This plate closes the lower end of a twin-tube spring balancer and takes the springs' thrust: 7.2 kN from each tube at full stroke, many times an hour, outdoors-grade wet and dust.

Datum is the end face of the tube body, an outline 236 × 116 mm with fully round ends. The two tubes lie 60 mm either side of the middle. In each are an outer spring (98 outside, 74 inside), an inner spring (66 outside, 50 inside) and a plastic liner of 100 mm bore that ends near the datum. A 25 mm rod slides out through the plate on each tube's axis, in a sintered bush 32 mm outside and 20 long. Both springs are 700 mm long when free. Plastic sleeves, 48 mm outside, sit on the rod within the inner spring; at full stroke they end 20 mm above the datum.

Two M16 tie rods, 40 mm either side of the middle across the flat body, pull the plate against the tubes and end 43 mm below the datum. Below, a yoke comes within 59 mm. 150 a year.

The springs push 60 mm to either side of the tie rods, so the plate bends across its middle: 7.2 kN × 60 mm = 432 Nm. Beside the tie holes 81 mm of width remains. At 23 mm thick that gives 60 MPa, a comfortable load for 6061-T6. With a 14.8 mm nut under it, the tie rod still shows 5 mm of thread.

I mill it from flat bar in two set-ups, to the same outline as the tubes, so the body has no ledge that holds dirt.

Round each rod a groove, 3 mm deep, runs from 49 to 100 mm across. Its inner wall centres the end of the inner spring and its outer wall that of the outer one. Higher up, springs as slender as these bow under load: the inner one leans on the rod's sleeves, the outer one on the liner. The bush is pressed into a 32 mm bore. The tie rods pass through 17.5 mm holes.

With nothing to wipe them, the rods carry grit into the bushes. So each bore is opened from below to 35 mm, 7 mm deep, for a press-in wiper 25 × 35 × 7, whose lip has 36 mm of room down to the yoke. The bush keeps its 20 mm: 16 fill the bore above the wiper, and 4 stand above the datum, where the sleeves still clear them by 16 mm. The rods go in from below, and their square ends would cut the lip, so a loose cone, screwed into the thread in the rod's end for assembly, leads each one through.

Without a drain, water that gets in stands up to 3 mm deep round the springs' ends. Each groove has two 4 mm holes through its floor, 35 mm from the rod's axis, where they lie between the two springs. They are on opposite sides, along the line of the tubes: the balancer leans that way with the robot's arm, forward and back, and a single hole would often be on the high side. At the inner holes the plate bends under 7.2 kN × 35 mm = 252 Nm. Over 112 mm of width, 20 mm thick, that gives 34 MPa, well below the 60 beside the tie holes.

The model, in build123d:

```python
"""Balancer end. Its underside lies on z = 0; the brief's datum, the end face of the tube body, is at z = 23."""

import math
from functools import cache
from typing import NamedTuple
from build123d import *

STOCK = 4  # machining stock on castings
PITCH = {4: 0.7, 6: 1, 8: 1.25, 10: 1.5, 12: 1.75, 16: 2}
TAP_DRILL = {4: 3.3, 6: 5, 8: 6.8, 10: 8.5, 12: 10.2, 16: 14}
CLEARANCE = {4: 4.5, 6: 6.6, 8: 9, 10: 11, 12: 13.5, 16: 17.5}


def up(z, x=0, y=0):
    return Plane((x, y, z), (1, 0, 0), (0, 0, 1))


def down(z, x=0, y=0):
    return Plane((x, y, z), (1, 0, 0), (0, 0, -1))


def outline(points, at=Plane.XY):
    """A face through points (x, y); a third value rounds that corner."""
    if sum(a[0] * b[1] - b[0] * a[1] for a, b in zip(points, [*points[1:], points[0]])) < 0:
        points = points[::-1]
    edges, ends = [], []
    for before, p, after in zip([points[-1], *points], points, [*points[1:], points[0]]):
        tip = Vector(p[:2])
        a, b = (Vector(before[:2]) - tip).normalized(), (Vector(after[:2]) - tip).normalized()
        half, r = math.radians(a.get_angle(b)) / 2, p[2] if len(p) > 2 else 0
        ends.append((tip + a * r / math.tan(half), tip + (a + b).normalized() * (r / math.sin(half) - r), tip + b * r / math.tan(half)) if r else (tip,))
    for this, following in zip(ends, [*ends[1:], ends[0]]):
        if len(this) > 1:
            edges.append(Edge.make_three_point_arc(*this))
        if (this[-1] - following[0]).length > 1e-6:
            edges.append(Edge.make_line(this[-1], following[0]))
    return at * Face(Wire(edges))


def slab(x0, x1, y0, y1, radius):
    return [(x0, y0, radius), (x1, y0, radius), (x1, y1, radius), (x0, y1, radius)]


def turned(profile, at=Plane.XY):
    """The solid that the profile (radius, z) sweeps about the plane's normal."""
    return at * Solid.revolve(outline(profile, Plane.XZ), 360, Axis.Z)


class Holes(NamedTuple):
    """Holes into the plane. thread: depth that is tapped at d; sink: counterbore (diameter, depth); over: metal above the plane; fine: the pitch, if it isn't coarse; back: spot face at the far end (diameter, depth of its seat)."""

    what: str
    at: Plane
    spots: tuple
    d: float
    depth: float
    thread: float = 0
    sink: tuple = (0, 0)
    through: bool = False
    reamed: bool = False
    over: float = 0
    fine: float = 0
    back: tuple = ()

    @property
    def pitch(self):
        return self.fine or PITCH[self.d]

    @property
    def tap_drill(self):
        return self.d - self.fine if self.fine else TAP_DRILL[self.d]

    def places(self):
        return [self.at.location * Pos(x, y) for x, y in self.spots]

    def tools(self):
        r = (self.tap_drill if self.thread and not self.through else self.d) / 2
        wide, deep = (self.d, self.thread) if self.thread and not self.through else self.sink
        mouth = [(wide / 2, self.over), (wide / 2, -deep), (r, -deep)] if deep else [(r, self.over)]
        end = [(r, -self.back[1]), (self.back[0] / 2, -self.back[1]), (self.back[0] / 2, -self.depth)] if self.back else [(r, -self.depth)]
        tool = turned([(0, self.over), *mouth, *end, (0, -self.depth - (0 if self.through else 0.6 * r))])
        return [place * tool for place in self.places()]


class Seat(NamedTuple):
    """A machined face (depth 0) or bore. core: the diameter that is free already; over: metal above the plane; spigot: what is left standing."""

    what: str
    at: Plane
    d: float
    depth: float = 0
    core: float = 0
    over: float = STOCK + 1
    ease: float = 0
    fit: bool = False
    spigot: float = 0

    def tools(self):
        r, c, inner = self.d / 2, self.ease, self.spigot / 2
        if self.spigot:
            return [turned([(inner - c, self.over), (r, self.over), (r, -self.depth), (inner, -self.depth), *[(inner, -c), (inner - c, 0)] * bool(c)], self.at)]
        mouth = [(0, 0), (r + c, 0), (r, -c)] if c else [(0, self.over), (r, self.over)]
        return [turned([*mouth, (r, -self.depth), (0, -self.depth)], self.at)]


def pilot(what, at, d, depth, core=None):
    """A bore that fits, with its lead-in, in a face that is machined already."""
    return Seat(what, at, d, depth, d - 2 * STOCK if core is None else core, over=0, ease=0.8, fit=True)


def machine(*features):
    """Cuts seats and holes from the piece that is being built."""
    if features:
        add([tool for feature in features for tool in feature.tools()], mode=Mode.SUBTRACT, clean=False)


BALANCER_THICK = 116
LINER_D, LINER_WALL, SPRING_SEAT = 104, 2, 3
SLEEVE_D = 48
BALANCER_PITCH = 120
END_THICK = 20
TUBES, TIES = ((BALANCER_PITCH / 2, 0), (-BALANCER_PITCH / 2, 0)), ((0, 40), (0, -40))
BALANCER = slab(-(BALANCER_PITCH + BALANCER_THICK) / 2, (BALANCER_PITCH + BALANCER_THICK) / 2, -BALANCER_THICK / 2, BALANCER_THICK / 2, BALANCER_THICK / 2)
END_TOP = END_THICK + SPRING_SEAT
ROD_BUSH = 32
WIPER_SEAT = (35, 7)  # for a press-in wiper 25 x 35 x 7 under each bush: diameter, depth
DRAIN_D = 4
DRAINS = tuple((x + aside, 0) for x, _ in TUBES for aside in (35, -35))  # between the springs, on both sides, as the balancer leans either way
BALANCER_END_BORES = [
    seat for x, _ in TUBES for seat in (pilot("bush seat", up(END_TOP, x), ROD_BUSH, END_TOP + 0.5, 0), pilot("wiper seat", down(0, x), *WIPER_SEAT, 0), Seat("spring seat", up(END_TOP, x), LINER_D - 2 * LINER_WALL, SPRING_SEAT, over=0, spigot=SLEEVE_D + 1))
]
BALANCER_END_HOLES = [Holes("tie rods", up(END_TOP), TIES, CLEARANCE[16], END_TOP, through=True), Holes("drains", up(END_THICK), DRAINS, DRAIN_D, END_THICK, through=True, over=1)]


@cache
def make_balancer_end():
    with BuildPart() as end:
        extrude(outline(BALANCER), END_TOP)
        machine(*BALANCER_END_BORES, *BALANCER_END_HOLES)
    return end.part


result = make_balancer_end()
```
